In a tape dispenser's drive a ratchet wheel turns a carrier one way and slips the other. You're designing the pawl between them. Coordinates are from the ratchet's axis.

The ratchet is acetal, with 36 teeth, a root radius of 12.3 mm, a tip radius of 14 mm and radial driving faces. One face lies along y = 0 when engaged. The pawl swings on a 5 mm pin at (14.5, 14.5) that is part of the carrier. Carrier and a flange leave 7.5 mm between them for its thickness.

A small coil spring, 4 mm outside and 6.5 mm long when fitted, pushes it inward along x. The spring's axis is at y = 4 and its outer end is seated at x = 21.8.

The ratchet delivers 0.36 N m. On each return the pawl clicks over up to about 200 teeth, dry. It should be quiet and outlast the machine. We need 2,000 a year.

Drive torque puts 0.36 N m / 13.2 mm = 27 N on the pawl's tip. The beak carries that easily, but the neck behind it needs 2 mm of thickness. I mould it in plain PA6: it is quiet, and nylon against an acetal ratchet wears better than a like pair.

The beak reaches down to radius 12.35, just short of the root, so it takes nearly the whole tooth face. Over 7 mm of width that is about 11.6 mm² and 2.4 MPa. The same 7 mm leaves 0.5 mm of side play in the gap.

The tooth pushes along a line about 13 mm from the axis, while the pin sits at 14.5. The load therefore turns the pawl into the ratchet, and the spring only has to bring it back after each click.

The eye has a 5.2 mm hole and a wall of just over 2 mm. A shallow pocket, 4.4 mm wide and 1.2 mm deep, keeps the spring's end in place. With its floor at x = 15.3, where a 6.5 mm spring ends, the neck behind the beak is only 1 mm thick. The thrust then passes 1.6 mm from the neck's middle and bends it with 27 N x 1.6 mm = 43 N mm. Over 7 mm of width that is 37 MPa, or 41 MPa with the direct load. Moist PA6 yields at about 45 MPa and the neck's corners are sharp, so such a pawl doesn't outlast the machine.

I therefore put the pocket's floor at x = 16.3 and the pawl's outer side at 17.5, which makes the neck 2 mm thick. The thrust passes 2.1 mm from its middle and bends it with 57 N mm. That is 12 MPa, or 14 MPa with the direct load. The spring's outer seat stays at x = 21.8, which leaves 5.5 mm for the spring. I ask its designer for one that is 1 mm shorter, free as well as fitted, with the same wire and number of coils. It keeps the same push.

The model, in CadQuery:

```python
"""Pawl."""

import cadquery as cq

RATCHET_ROOT = 12.3
RATCHET_TIP = 14
PAWL_W = 7
PAWL_PIN, PAWL_PIN_D, PAWL_SPRING_AT = (14.5, 14.5), 5, (16.3, 4, 4)  # the pin lies outside the line of thrust, which draws the pawl in

x, y, _ = PAWL_SPRING_AT
beak = [(RATCHET_TIP + 0.3, 2.6), (RATCHET_ROOT + 0.05, 0.1), (x + 1.2, 0.1)]
spring_seat = [(x + 1.2, y - 2.2), (x, y - 2.2), (x, y + 2.2), (x + 1.2, y + 2.2)]  # its floor leaves a neck of 2 behind the beak
pawl = (
    cq.Workplane("XY")
    .polyline([*beak, *spring_seat, (x + 1.2, PAWL_PIN[1]), (x - 4, PAWL_PIN[1])])
    .close()
    .extrude(PAWL_W)
    .moveTo(*PAWL_PIN)
    .circle((PAWL_PIN_D + 4.5) / 2)
    .extrude(PAWL_W)
    .moveTo(*PAWL_PIN)
    .circle((PAWL_PIN_D + 0.2) / 2)
    .cutBlind(PAWL_W)
)

result = pawl
```
